In the front plate of a pneumatic slide, a piston rod with an M4 thread pulls the plate back with up to 173 N. We need the piece that passes this pull on, 4,000 of them a year. Measured from the plate's front face, the pocket for it is 18 mm wide and 5.5 mm deep, with an 8 mm hole in its floor; the rod's tip lies 1.6 mm deep. A 7 mm sleeve, fixed to the rod, ends 5.35 mm deep, and the piece is tightened against it from the front. The rod can wander 0.5 mm sideways. Tools bolt flat onto the front face.

There is no room for a socket around a nut that nearly fills its pocket, so I make it round and drive it from the front by a slot. A standard M4 hexagon nut, 7 mm across flats, would hardly cover the 8 mm hole.

It is 15 mm across, which keeps 1 mm to the pocket's wall when the rod is 0.5 mm off. It is 5 mm thick and ends 0.35 mm below the plate's face. It locks on the sleeve, so that the plate keeps 0.15 mm of end play.

The slot is 2 mm wide and 1.2 mm deep. Its floor lies 0.05 mm in front of the rod's tip, so an ordinary blade reaches right across. The part is turned from free-cutting steel with its bearing face and thread in one set-up, slotted and zinc plated.

CAD program (build123d, mm):

```python
"""Rod nut. z runs to the rear from its slotted face, which lies 0.35 mm behind the plate's front face."""

from build123d import *

EDGE = 0.3  # broken edges and lead-ins
NUT_POCKET_W = 18
NUT_MOUTH = 4.2
NUT_D = 15
NUT_T = 5
NUT_SLOT_W = 2
NUT_SLOT_DEPTH = 1.2
ROD_THREAD = 4


def polygon(points, plane=Plane.XY):
    with BuildSketch(plane) as sketch:
        with BuildLine():
            Polyline(*points, close=True)
        make_face()
    return sketch.sketch


def turned(profile, mode=Mode.ADD):
    """Revolves (diameter, z) corners about Z."""
    return revolve(polygon([(d / 2, z) for d, z in profile], Plane.XZ), Axis.Z, mode=mode)


def nut_thread(d, mouth, start, end):
    """A through thread, countersunk at both ends."""
    sink = (mouth - d) / 2
    turned([(0, start), (mouth, start), (d, start + sink), (d, end - sink), (mouth, end), (0, end)], Mode.SUBTRACT)


with BuildPart() as nut:
    turned([(0, 0), (NUT_D - 2 * EDGE, 0), (NUT_D, EDGE), (NUT_D, NUT_T - EDGE), (NUT_D - 2 * EDGE, NUT_T), (0, NUT_T)])
    nut_thread(ROD_THREAD, NUT_MOUTH, 0, NUT_T)
    with BuildSketch():
        Rectangle(NUT_POCKET_W, NUT_SLOT_W)
    extrude(amount=NUT_SLOT_DEPTH, mode=Mode.SUBTRACT)

result = nut.part
```
